Spilled liquid must not creep into an instrument round its two rear sockets. They pass through windows in a painted metal wall, and this part seals them from inside. Measured from the midpoint between the sockets, one is 12 mm wide and centred at x = -20, the other 9 mm wide at x = 20; both are 11 mm high. The windows are about 0.45 mm larger than the sockets on each side. The sockets arrive already soldered to a board and slide in together from behind. That board's edge ends 2.2 mm from the wall, and the lower housing begins 11.4 mm below the sockets' centres. Drips, detergent and ethanol occur, at 5 to 40 °C. One per instrument makes 4,000 a year.

Both sockets slide in at once and blind, so the seal has to stretch over them and forgive small errors of position. Closed-cell EPDM foam does that, soaks up no water and stands ethanol. With adhesive on one face, it stays on the wall while the board is pushed home.

One sheet serves both sockets, which fixes the spacing and leaves one piece to place. Its windows are 11 x 10 mm and 8 x 10 mm, 0.5 mm smaller than the sockets on every side, so the foam grips them all round.

The outline is 59 x 18 mm, which leaves at least 3 mm of foam stuck to metal beyond each wall window. The sheet is 2 mm thick, to fit in front of the board's edge. The flat shape suits a steel-rule die, with 2 mm outer corners that are slow to peel.

CAD program (FreeCAD, mm):

```python
"""Port gasket. Closed-cell foam, stuck to the inside of the metal wall; the sockets' noses stretch its windows."""

import FreeCAD as App
import Part
from FreeCAD import Vector

WINDOW_R = 0.5
BOARD_R = 2
SOCKET_H = 11
DC_X, DC_W = 20, 9  # barrel socket 5.5 x 2.1
USB_X, USB_W = -20, 12  # USB type B socket
SOCKETS = [(DC_X, DC_W), (USB_X, USB_W)]
GASKET, GASKET_T, GASKET_GRIP = (59, 18), 2, 0.5


def rounded_plate(x, width, height, radius):
    """Plate of the gasket's thickness, centred on (x, 0), with its upright edges rounded."""
    box = Part.makeBox(width, height, GASKET_T, Vector(x - width / 2, -height / 2, 0))
    upright = [e for e in box.Edges if e.BoundBox.ZLength > GASKET_T / 2]
    return box.makeFillet(radius, upright)


gasket = rounded_plate(0, *GASKET, BOARD_R)
for x, w in SOCKETS:
    gasket = gasket.cut(rounded_plate(x, w - 2 * GASKET_GRIP, SOCKET_H - 2 * GASKET_GRIP, WINDOW_R))

result = gasket
Part.show(result)
```
